Ions leaving a mass filter are turned aside and strike a target at 10 kV, which throws electrons into a multiplier opposite. This brief covers the target.

- Carried only by the M4 stud of its feedthrough, 6 mm long. The stud's shoulder is 22 mm to one side of the ion axis and points at the axis.
- The struck face should lie 6 to 10 mm from the ion axis, and be flat over at least 14 mm across.
- An earthed sheet stands parallel to the stud, 18.5 mm from its centre line. Keep at least 7.5 mm from it.
- High vacuum: no trapped dirt, no sharp edges that could start a discharge.
- 500 a year.

At 10 kV the surface matters most, so the target is turned from 316 and electropolished all over.

Its length follows from the stud: 14 mm puts the struck face 8 mm from the ion axis, in the middle of the allowed band. The diameter is 20 mm. That leaves 8.5 mm to the earthed sheet, an average field of about 1.2 kV/mm.

Both ends have 2 mm bevels, which replace each square edge by two blunt ones that polishing then rounds. The flat face left for the ions is 16 mm across.

One M4 thread in the back holds the part, with no other fastener in the field. It is 7.4 mm deep for the 6 mm stud, so the target seats on the shoulder and not on the end of the thread. The core hole stops 5.2 mm behind the struck face, which stays unbroken.

The stud and its shoulder close off the last 2.8 mm of the hole, and in a plain blind hole the air trapped there would leak out slowly for a long time. So a 1 mm vent is drilled from the target's side into the hole, 7 mm from the back and so just beyond the stud's end. The vent's rim is countersunk to 2 mm across, and the edges that this leaves are rounded before polishing.

The part in OpenSCAD (millimetres):

```openscad
// Dynode, the target that the ions strike. Its back, on the stud's shoulder, is at z = 0; the struck face looks to +z, at the ion axis.

$fn = 96;

PITCH = 0.7;  // M4
eps = 0.01;

// A hole from z = 0 upwards.
module hole(d, depth) {
    translate([0, 0, -eps])
        cylinder(d = d, h = depth + eps);
}

// Blind thread for a screw of that length: two pitches of spare thread, two more of core hole.
module tapped(d, screw) {
    hole(d, screw + 2 * PITCH);
    hole(d - PITCH, screw + 4 * PITCH);
}

// Vent from the side into the hole, at height z. Its rim is countersunk to twice its diameter, then rounded before polishing.
module vent(d, z) {
    translate([0, 0, z])
        rotate([0, 90, 0]) {
            cylinder(d = d, h = 10);
            translate([0, 0, 10 - d / 2])
                cylinder(d1 = d, d2 = 3 * d, h = d);
        }
}

difference() {
    rotate_extrude()
        polygon([[0, 0], [8, 0], [10, 2], [10, 12], [8, 14], [0, 14]]);
    tapped(4, 6);
    vent(1, 7);  // just beyond the stud's end
}
```
